A slide on an assembly station is driven by an air cylinder and runs on two shafts. This part holds the cylinder and the shafts' outer ends above the table. Datum: the tabletop under the cylinder's axis, at the cylinder's front face.

- Cylinder: ISO 15552, bore 32, axis horizontal and 50 mm up. Spigot 30 mm, 18 mm long; four M6 threads on a 32.5 mm square.
- Shafts: 12 mm, parallel to the cylinder, 36 mm either side of its axis and at the same height. Each has an M6 thread 14 mm deep in its end.
- Tabletop: 20 mm thick, with 9 mm holes 9 mm in front of the datum and 36 mm to each side, reached from below.
- The slide returns to 19 mm in front of the datum.
- Thrust reaction: 483 N, away from the slide.
- Room: 130 mm wide, 120 mm high. Ten are built yearly.

One upright plate, 18 mm thick, 110 mm wide and 108 mm high, does the whole job and leaves the returning slide 1 mm. It is milled from 6061-T6 and anodised black.

Both shaft seats and the 30.1 mm hole for the spigot are made in one set-up, because the slide binds if shafts and cylinder aren't parallel. The seats are 10 mm deep. M6 screws through the remaining 8 mm pull the shafts home. The cylinder's four screws are sunk 6.5 mm, clear of the slide.

Two M8 threads, 17 mm deep, open in the bottom edge. The thrust acts 50 mm up and tips the plate about its outer edge, 9 mm from the screws. Without help from the shafts, each screw carries 483 x 50/9/2 = 1,340 N, or 37 MPa. Bending in the plate at the top of these threads is only about 3 MPa.

The part in build123d (millimetres):

```python
"""Left bracket."""

from dataclasses import dataclass
from build123d import *

PITCH = {4: 0.7, 5: 0.8, 6: 1.0, 8: 1.25, 12: 1.75}  # ISO 261 coarse
CLEARANCE = {4: 4.5, 5: 5.5, 6: 6.6, 8: 9.0}  # ISO 273 medium
COUNTERBORE = {4: 8.0, 5: 10.0, 6: 11.0, 8: 15.0}  # DIN 974-1
COUNTERSINK = {4: 9.2}  # for ISO 10642
LEAD_IN = 0.5  # chamfer at the mouth of every reamed or bored seat
REAM_STOCK, REAM_ROOM = 0.2, 1.5  # the drill under a reamer: smaller by, deeper by
TAP_ROOM = 3  # pitches of core hole under a blind thread
WAY = {"+X": (1, 0, 0), "-X": (-1, 0, 0), "+Y": (0, 1, 0), "-Y": (0, -1, 0), "+Z": (0, 0, 1), "-Z": (0, 0, -1)}


@dataclass
class Holes:
    """One line of a piece's hole table. kind: drilled, milled, reamed, bored, tapped, screw or countersunk (for the last three, d is the thread)."""

    kind: str
    side: str  # the face that they open on
    at: list  # their mouths
    d: float
    deep: float
    through: bool = False
    sunk: float = 0  # depth of a screw's counterbore
    fine: float = 0  # a fine pitch

    @property
    def pitch(self):
        return self.fine or PITCH[self.d]

    @property
    def core(self):
        return round(self.d - self.pitch + 0.001, 1)

    @property
    def pilot(self):
        return round(self.d - REAM_STOCK, 1)


STROKE, TRAVEL = 100, 99  # the cylinder's stroke and the slide's travel: the slide's stop is set just short of the cylinder's end, so that the cushion works
SLIDE_Z = 50
SHAFT_Y = 36
SHAFT_D = 12
BRACKET_T, BRACKET_W, BRACKET_H, BRACKET_SEAT, BRACKET_BOLT_Y = 18, 110, {"left": 108, "right": 78}, 10, 36


@dataclass
class AirCylinder:
    """Sizes of ISO 15552."""

    bore: float
    width: float
    body: float
    cap: float
    screws: float
    spigot: float
    spigot_h: float
    rod: float
    shoulder: float
    thread: float
    thread_l: float
    port: float
    port_pitch: float
    travel: float

    @property
    def ports(self):
        return -self.cap / 2, self.cap / 2 - self.body

    @property
    def magnet(self):
        """Where the piston's magnet stands at the stop, and at home."""
        home = -(self.body + STROKE) / 2
        return home + self.travel, home

    @property
    def corners(self):
        return [(s * self.screws / 2, t * self.screws / 2) for s in (-1, 1) for t in (-1, 1)]


G18 = (9.73, 0.907)
SIDE_CYLINDER = AirCylinder(32, 47, 194, 28, 32.5, 30, 18, 12, 26, 10, 22, *G18, TRAVEL)
SPIGOT_PLAY = 0.1


def facing(point, way, x_way=None):
    """A place whose z points the named way."""
    return Plane(origin=point, z_dir=WAY[way], x_dir=WAY[x_way or ("+Y" if "X" in way else "+X")]).location


def block(xs, ys, zs, mode=Mode.ADD):
    """A box between two values on each axis."""
    with Locations((xs[0], ys[0], zs[0])):
        Box(xs[1] - xs[0], ys[1] - ys[0], zs[1] - zs[0], align=Align.MIN, mode=mode)


def disc(d, z0, z1, mode=Mode.ADD):
    """A cylinder about z between two heights."""
    with Locations((0, 0, (z0 + z1) / 2)):
        Cylinder(d / 2, z1 - z0, mode=mode)


def countersink(d):
    """A 90 degree cone, d across at z = 0."""
    Cone(0, d / 2, d / 2, align=(Align.CENTER, Align.CENTER, Align.MAX), mode=Mode.SUBTRACT)


def both(half):
    return -half, half


def cut_holes(table):
    """Cuts a hole table into the piece that is being built. Threads are plain, at the major diameter."""
    for h in table:
        with Locations(*[facing(p, h.side) for p in h.at]):
            disc(CLEARANCE[h.d] if h.kind in ("screw", "countersunk") else h.d, -h.deep, 0, Mode.SUBTRACT)
            if h.sunk:
                disc(COUNTERBORE[h.d], -h.sunk, 0, Mode.SUBTRACT)
            if h.kind == "countersunk":
                countersink(COUNTERSINK[h.d])
            if h.kind in ("reamed", "bored"):
                countersink(h.d + 2 * LEAD_IN)
            if h.kind == "tapped" and not h.through:
                disc(h.core, -h.deep - TAP_ROOM * h.pitch, 0, Mode.SUBTRACT)
            if h.kind == "reamed" and not h.through:
                disc(h.pilot, -h.deep - REAM_ROOM, 0, Mode.SUBTRACT)


SHAFT_YS = both(SHAFT_Y)
BRACKET_HOLES = [
    Holes("screw", "+X", [(BRACKET_T, y, SLIDE_Z + z) for y, z in SIDE_CYLINDER.corners], 6, BRACKET_T, through=True, sunk=6.5),
    Holes("screw", "+X", [(BRACKET_T, y, SLIDE_Z) for y in SHAFT_YS], 6, BRACKET_T, through=True),
    Holes("bored", "+X", [(BRACKET_T, y, SLIDE_Z) for y in SHAFT_YS], SHAFT_D, BRACKET_SEAT),
    Holes("milled", "+X", [(BRACKET_T, 0, SLIDE_Z)], SIDE_CYLINDER.spigot + SPIGOT_PLAY, BRACKET_T, through=True),  # ISO 15552 spigot
    Holes("tapped", "-Z", [(BRACKET_T / 2, y, 0) for y in both(BRACKET_BOLT_Y)], 8, 17),
]
side = "left"

with BuildPart() as piece:
    block((0, BRACKET_T), both(BRACKET_W / 2), (0, BRACKET_H[side]))
    cut_holes(BRACKET_HOLES)

result = piece.part
```
